A front wheel of a tracked pool cleaner turns on a fixed plastic stub. This part is the bearing between them. z runs outward along the axle; the frame's face is at z = -2.

- Stub: 24 mm across at z = -2, tapering to 23.5 mm at its end, z = 25.3.
- Round the stub that face is a collar 27.7 mm across. Above the stub it has a slot 4.4 mm wide and 3.5 mm deep, open outward from 12.1 mm off the axis. The part must not turn on the stub.
- Wheel hub: acetal, bore 30.9 mm at z = 1, 30.4 mm at z = 25. Its inner end, 36 mm across, must not rub on the frame.
- A disc closes the stub's end at z = 25.3.
- 27 rpm; up to 400 N across the axle when the drive stalls.
- Pool water and sand, no grease.
- 200,000 a year.

The bearing runs wet and ungreased, and the hub is acetal. Acetal wears fast on acetal, so I take unfilled PBT, which runs well against it and hardly swells in water. At 400 N over 30 x 24 mm the pressure is 0.56 MPa, which is light for it.

Injection moulding wants draft, and both neighbours taper, so I follow them. The bore goes from 24.4 to 23.7 mm and slips on the stub with 0.1 to 0.2 mm a side. The outside goes from 30.4 to 29.9 mm, which leaves 0.25 mm a side to the hub along its whole length, so sand can pass.

A flange 38 mm across fills the space from the frame to z = 0.85. The hub's end runs on it instead of on the frame, with 0.15 mm to spare. A lug 4 mm wide and 3 mm long drops in the slot and stops the part from turning. The outer end stops at z = 25.2, just short of the disc, and is bevelled so that the wheel finds its way on.

The model, in OpenSCAD:

```openscad
// Bushing.

$fn = 96;

WALL = 3;
TRACK_X = 168;
STUB_D = 24;
BUSH_D = 30;
WEB_AT = 22;
FRAME_FACE = 166;
eps = 0.01;

// Keyed to the frame's stub by its lug
low = FRAME_FACE - TRACK_X;
top = WEB_AT + WALL + 0.2;

union() {
    rotate_extrude()
        polygon([
            [STUB_D / 2 + 0.18, low],
            [BUSH_D / 2 + 4, low],
            [BUSH_D / 2 + 4, 0.85],
            [BUSH_D / 2 + 0.2, 0.85],
            [BUSH_D / 2 - 0.05, top - 0.6],
            [BUSH_D / 2 - 0.6, top],
            [STUB_D / 2 - 0.15, top]
        ]);
    translate([-2, STUB_D / 2 + 0.4, low - 3])
        cube([4, 3, 3 + eps]);
}
```
